Design the body of a 70 mm wheel for a 0.55 kg indoor robot, which joins a hub to a rubber tyre. Measured from the wheel's axis, the hub has a 9 mm square boss that passes through the middle, and two M3 screws at 12.5 mm radius, opposite each other. The tyre has an inner groove 3.5 mm wide and 64 mm across when relaxed, with side lips that reach in to 29 mm radius. Twelve half-round ribs of 1.6 mm radius stand in the groove, evenly spaced. The wheel passes up to 0.15 N·m to the tyre, and takes about 90 N at the rim when the robot hits a wall. The yearly need is 1,200.

With 1,200 a year of one simple shape, a small two-part mould pays. ABS is tough enough for knocks and takes a bright colour. The disc is 3.5 mm thick to fill the tyre's groove and 64.8 mm across, so the tyre is stretched by 0.4 mm on the radius and grips.

Grip alone might slip, so twelve notches of 1.8 mm radius in the rim take the tyre's ribs. At 0.15 N·m each carries 0.15/0.0324/12 = 0.4 N. The middle has a 9.2 mm square hole for the hub's boss, and the two screws clamp the hub to the disc.

The mould parts in the disc's middle plane, and the gate is on the rim, where the tyre hides its mark. Ejector marks are sunk 0.15 mm, so they can't stand proud. Eight screw holes lie on the 12.5 mm radius, with four more holes and four curved slots further out.

The part in CadQuery (millimetres):

```python
"""Wheel disc."""

import math
import cadquery as cq

DISC_R, DISC_T, DISC_EDGE = 32.4, 3.5, 0.4
RIM_KEYS, RIM_KEY_R = 12, 1.8  # notches in the rim and ribs in the tyre carry the drive
DISC_HOLE_D, DISC_INNER_R, DISC_OUTER_R, DISC_SLOT_W, DISC_SLOT_ARC = 3.3, 12.5, 20.5, 3.8, 24
EJECTOR_R, EJECTOR_D, EJECTOR_DEPTH, EJECTOR_ANGLE = 23.5, 4.5, 0.15, 14
HUB_BOSS = 9
HUB_PLAY = 0.2


def polar(r, degrees):
    return r * math.cos(math.radians(degrees)), r * math.sin(math.radians(degrees))


hub = (
    cq.Workplane("XY")
    .rect(HUB_BOSS + HUB_PLAY, HUB_BOSS + HUB_PLAY)
    .extrude(DISC_T, both=True)
    .edges("|Z")
    .fillet(1)
)
holes = (
    cq.Workplane("XY")
    .pushPoints(
        [polar(DISC_INNER_R, 45 * k) for k in range(8)]
        + [polar(DISC_OUTER_R, 45 + 90 * k) for k in range(4)]
    )
    .circle(DISC_HOLE_D / 2)
    .extrude(DISC_T, both=True)
)

# curved slot across the +x axis, with round ends
half = DISC_SLOT_ARC / 2
slot_inner, slot_outer = DISC_OUTER_R - DISC_SLOT_W / 2, DISC_OUTER_R + DISC_SLOT_W / 2
tip_r = math.hypot(DISC_OUTER_R, DISC_SLOT_W / 2)
tip_angle = half + math.degrees(math.atan2(DISC_SLOT_W / 2, DISC_OUTER_R))
slot = (
    cq.Workplane("XY")
    .moveTo(*polar(slot_outer, -half))
    .threePointArc((slot_outer, 0), polar(slot_outer, half))
    .threePointArc(polar(tip_r, tip_angle), polar(slot_inner, half))
    .threePointArc((slot_inner, 0), polar(slot_inner, -half))
    .threePointArc(polar(tip_r, -tip_angle), polar(slot_outer, -half))
    .close()
    .extrude(DISC_T, both=True)
)

disc = cq.Workplane("XY").circle(DISC_R).extrude(DISC_T / 2, both=True).cut(hub).cut(holes)
for k in range(4):
    disc = disc.cut(slot.rotate((0, 0, 0), (0, 0, 1), 90 * k))
disc = disc.faces("|Z").edges().chamfer(DISC_EDGE)

rim_keys = (
    cq.Workplane("XY")
    .polarArray(DISC_R, 180 / RIM_KEYS, 360, RIM_KEYS)
    .circle(RIM_KEY_R)
    .extrude(DISC_T, both=True)
)
disc = disc.cut(rim_keys)

for z in (DISC_T / 2, -DISC_T / 2):
    ejectors = (
        cq.Workplane("XY", origin=(0, 0, z))
        .pushPoints([polar(EJECTOR_R, 45 + 90 * k + s * EJECTOR_ANGLE) for k in range(4) for s in (-1, 1)])
        .circle(EJECTOR_D / 2)
        .extrude(EJECTOR_DEPTH, both=True)
    )
    disc = disc.cut(ejectors)

result = disc
```
